A gear turns this lever, which moves a robot's forearm through a rear link. With z = 0 on the gear's output face and x toward the link, the 45 mm output has eight M6 threads on a 32 mm circle, while the gear's fixed body ends at z = −3; a bearing hub with a 15.98 mm spigot sits at z = 10, and the link runs from z = 11 on a pin with a 16.04 mm seat at x = 88, pulling with up to 2.4 kN at z = 18, at 145° to the lever. The lever must meet 32 mm round buffers at its ends of travel, one at radius 62 mm (at 25° and 134°) and one at radius 56 mm (at −44° and −151°), and carry an 8 mm pin as a sensor flag at radius 55 mm, −10°; 12 a year, indoors.

Gear body and link leave 14 mm, so the lever is a 12 mm plate with 1 mm free on each side, milled from 6061-T6.

A 2 mm recess centres it on the gear. That recess, the hub's hole and the pin holes are cut in one set-up, because their distances set the linkage's geometry.

The outline does the stopping. Where a buffer arrives, the edge is a hollow of 16 mm radius, so the rubber is met over an area and not on a corner. At 134° this hollow is only 0.9 mm long and the edge all but straight; there the rubber spreads only as it is squeezed. Two of these hollows narrow the neck to 35 mm. Just beyond, where it is hardly wider, the flag's hole leaves 27 mm of metal.

The link pulls 14 mm beside the plate's middle, so the lengthwise 1.95 kN bends that section: 1.95 kN × 14 mm / 655 mm³ = 42 N/mm². With about 25 more from bending in the plane and direct pull, it stays near 70, far below the alloy's yield of about 270.

CAD program (CadQuery, mm):

```python
"""Crank. z points as in the brief, but the gear's output face lies at z = -44."""

import math
import cadquery as cq

CRANK_LENGTH = 88
CRANK_DROP = 4  # degrees by which the parallelogram's short sides hang below the forearm's line
LIMITS = {"waist": (-150, 150), "shoulder": (-35, 70), "elbow": (-45, 60), "roll": (-150, 150), "bend": (-100, 100), "tool roll": (-180, 180)}
LINKAGE_STOPS = (44, 151)  # degrees between upper arm and crank at their buffer; the controller keeps them 50 to 145 apart
OVERRUN = 2  # degrees past a limit at which a buffer is met
LEAD = 0.5  # lead-in chamfer of bores, spigots and shaft ends
UNDER = 0.02  # comes off the hole for a standard pin or a bearing that is pressed in
CLEARANCE = {2.5: 2.9, 3: 3.4, 4: 4.5, 5: 5.5, 6: 6.6, 8: 9}
LOCATING_DEPTH = 2  # of the recess by which a link sits on its gear's output
TIE_R = 62
TIE_ANGLE = 256
BUFFER = (32, 13.5)
LINKAGE_STOP_R = 56
HORN_R, HORN_TIP, HORN_LEAD = 56, 6, 22  # a horn's tip: from the axis, its radius, and degrees from its buffer
HOME_R = 55
HOME_FLAG = 8
CRANK_HUB_R = 30
CRANK_HUB_SPIGOT = (16, 6)
PIN_SEAT = 16
PIN_LOBE_R = 15
BRACKET_IN = 34
BRACKET_OUT = 46


class Gear:
    """Strain wave gear; the lever uses only the sizes of its output."""

    def __init__(self, output, output_circle, output_screws, output_screw):
        self.output = output
        self.output_circle = output_circle
        self.output_screws = output_screws
        self.output_screw = output_screw


GEAR_20 = Gear(output=45, output_circle=32, output_screws=8, output_screw=6)


def polar(radius, angle):
    return radius * math.cos(math.radians(angle)), radius * math.sin(math.radians(angle))


def belt(*circles):
    """An outline of tangents and arcs round circles (x, y, r), anticlockwise; a negative r is an inside corner."""
    following = circles[1:] + circles[:1]
    ways = [math.atan2(b[1] - a[1], b[0] - a[0]) - math.asin((b[2] - a[2]) / math.dist(a[:2], b[:2])) for a, b in zip(circles, following)]
    touch = lambda c, way: (c[0] + c[2] * math.sin(way), c[1] - c[2] * math.cos(way))
    outline = cq.Workplane("XY").moveTo(*touch(circles[0], ways[-1]))
    for circle, after, come, go in zip(circles, following, ways[-1:] + ways, ways):
        turn = (go - come) % math.tau if circle[2] > 0 else -((come - go) % math.tau)
        outline = outline.threePointArc(touch(circle, come + turn / 2), touch(circle, go)).lineTo(*touch(after, go))
    return outline.close()


def horn(radius, angle, way):
    """A cradle that fits a buffer, and the tip beside it, as an outline meets them; way is 1 if the tip lies anticlockwise of the buffer."""
    return [(*polar(radius, angle), -BUFFER[0] / 2), (*polar(HORN_R, angle + way * (HORN_LEAD + (TIE_R - radius) / 3)), HORN_TIP)][::way]


CRANK_T = BRACKET_OUT - BRACKET_IN


def crank_outline():
    """Shank and tail each meet the buffer at radius 62 with one edge, and the buffer at radius 56 with the other."""
    up, down = (TIE_ANGLE - 180 - CRANK_DROP + limit + way * OVERRUN for limit, way in zip(LIMITS["elbow"], (-1, 1)))
    hub, (folded, stretched) = (0, 0, CRANK_HUB_R), LINKAGE_STOPS
    return belt(hub, *horn(LINKAGE_STOP_R, -folded, 1), (CRANK_LENGTH, 0, PIN_LOBE_R), (*polar(TIE_R, up), -BUFFER[0] / 2), hub, *horn(TIE_R, down, 1), *horn(LINKAGE_STOP_R, -stretched, -1))


crank = crank_outline().extrude(CRANK_T).translate((0, 0, -BRACKET_OUT))

# recess for the gear's output
crank = (
    crank.faces("<Z").workplane(origin=(0, 0, 0))
    .circle(GEAR_20.output / 2).cutBlind(-LOCATING_DEPTH)
    .faces("<Z").edges("%CIRCLE")
    .filter(lambda e: abs(e.radius() - GEAR_20.output / 2) < 0.01)
    .chamfer(LEAD)
)

# hub and gear screws, from above
crank = (
    crank.faces(">Z").workplane(origin=(0, 0, 0))
    .pushPoints([(0, 0)])
    .cskHole(CRANK_HUB_SPIGOT[0], CRANK_HUB_SPIGOT[0] + 2 * LEAD, 90)
    .polarArray(GEAR_20.output_circle / 2, 0, 360, GEAR_20.output_screws)
    .hole(CLEARANCE[GEAR_20.output_screw])
)

# pin and flag, from below, where y is reversed
crank = (
    crank.faces("<Z").workplane(origin=(0, 0, 0))
    .pushPoints([(CRANK_LENGTH, 0)])
    .cskHole(PIN_SEAT, PIN_SEAT + 2 * LEAD, 90)
    .pushPoints([polar(HOME_R, 10)])
    .cskHole(HOME_FLAG - UNDER, HOME_FLAG - UNDER + 2 * LEAD, 90)
)

result = crank
```
